This wheel passes a motor's work on in a walking robot and has to let go when a leg is held. It meshes with a single-start, right-hand brass worm of module 0.5, 4.5 mm pitch diameter and 1.58 mm lead, whose axis crosses 9.83 mm from the wheel's own; the ratio is 30:1 at 300 rpm. It sits loose on a 2.45 mm shaft. A 1 mm cross pin, 8 mm long, goes through the shaft under the wheel, and a spring above presses wheel and pin together with 8.4 N, rising to 9.8 N after 0.4 mm of lift. The wheel should slip on the pin at about 30 mN m when greased. The motor's front face is 8.8 mm from the shaft's axis, and the inside of the shell's side wall 8.4 mm. Two are fitted to a robot, so 120 a year.

Spring and pin are given, so the slipping torque comes down to the shape of the wheel's lower face. I cut a shallow V across it, 0.5 mm deep with a 120° opening, so its flanks rise at 30°. The pin's ends climb them at 4 mm radius: 9.8 N × 4 mm × tan 37°, with about 7° for greased friction, is 30 mN m. Rubbing under the spring adds a little. Run dry, it would hold noticeably longer.

Acetal runs well on brass and lets the notch slip repeatedly without seizing. The wheel is turned from rod, hobbed at the worm's 6.4° lead angle, and then the notch is milled.

Thirty teeth give a pitch radius of 7.55 mm and a tip radius of 8.05, which clears the motor by 0.75 mm and the shell's wall by 0.35. A width of 3.5 mm is ample for a tooth load of 30/7.55 = 4 N. The bore is 2.5 mm with a small countersink.

The part in CadQuery (millimetres):

```python
"""Worm wheel, drawn upside down: the notch is in the upper face here and faces down on the shaft, where the wheel turns freely. With 9.8 N of spring at the notch's edge it slips at 31 N mm greased and 42 dry."""

import math
import cadquery as cq

bore_lead = 0.25
module = 0.5
pressure_angle = 20
backlash = 0.05
wheel_teeth = 30
wheel_w = 3.5
bearing_d = 2.5
worm_pitch_d = 4.5
worm_helix = math.degrees(math.asin(module / worm_pitch_d))
wheel_module = module / math.cos(math.radians(worm_helix))  # in the plane of the wheel
wheel_r = wheel_module * wheel_teeth / 2
notch_depth, notch_angle = 0.5, 120


def xy(radius, angle):
    return radius * math.cos(angle), radius * math.sin(angle)


def gear_outline(teeth, face_module=module):
    """Involute teeth, the first one on +X."""
    alpha, pitch_r = math.radians(pressure_angle), face_module * teeth / 2
    base_r, tip_r, root_r = pitch_r * math.cos(alpha), pitch_r + module, pitch_r - 1.25 * module
    half = (face_module * math.pi / 2 - backlash) / (2 * pitch_r) + math.tan(alpha) - alpha
    foot_r = max(base_r, root_r)
    middle_r = (foot_r + tip_r) / 2

    def flank(tooth, radius, side):
        roll = math.acos(min(base_r / radius, 1))
        return xy(radius, 2 * math.pi * tooth / teeth + side * (half - math.tan(roll) + roll))

    outline = cq.Workplane("XY").moveTo(*flank(0, root_r, -1))
    for k in range(teeth):
        tip_middle = xy(tip_r, 2 * math.pi * k / teeth)
        root_middle = xy(root_r, 2 * math.pi * (k + 0.5) / teeth)
        if foot_r > root_r:
            outline = outline.lineTo(*flank(k, foot_r, -1))
        outline = (
            outline.threePointArc(flank(k, middle_r, -1), flank(k, tip_r, -1))
            .threePointArc(tip_middle, flank(k, tip_r, 1))
            .threePointArc(flank(k, middle_r, 1), flank(k, foot_r, 1))
        )
        if foot_r > root_r:
            outline = outline.lineTo(*flank(k, root_r, 1))
        outline = outline.threePointArc(root_middle, flank((k + 1) % teeth, root_r, -1))
    return outline.close()


wheel_twist = math.degrees(wheel_w * math.tan(math.radians(worm_helix)) / wheel_r)

half = 2 * notch_depth * math.tan(math.radians(notch_angle / 2))
notch = (
    cq.Workplane("YZ")
    .polyline([(0, wheel_w - notch_depth), (half, wheel_w + notch_depth), (-half, wheel_w + notch_depth)])
    .close()
    .extrude(2 * wheel_r, both=True)
)

result = (
    gear_outline(wheel_teeth, face_module=wheel_module)
    .twistExtrude(wheel_w, wheel_twist)
    .faces(">Z")
    .workplane(origin=(0, 0, wheel_w))
    .cskHole(bearing_d, bearing_d + 2 * bore_lead, 90)
    .cut(notch)
)
```
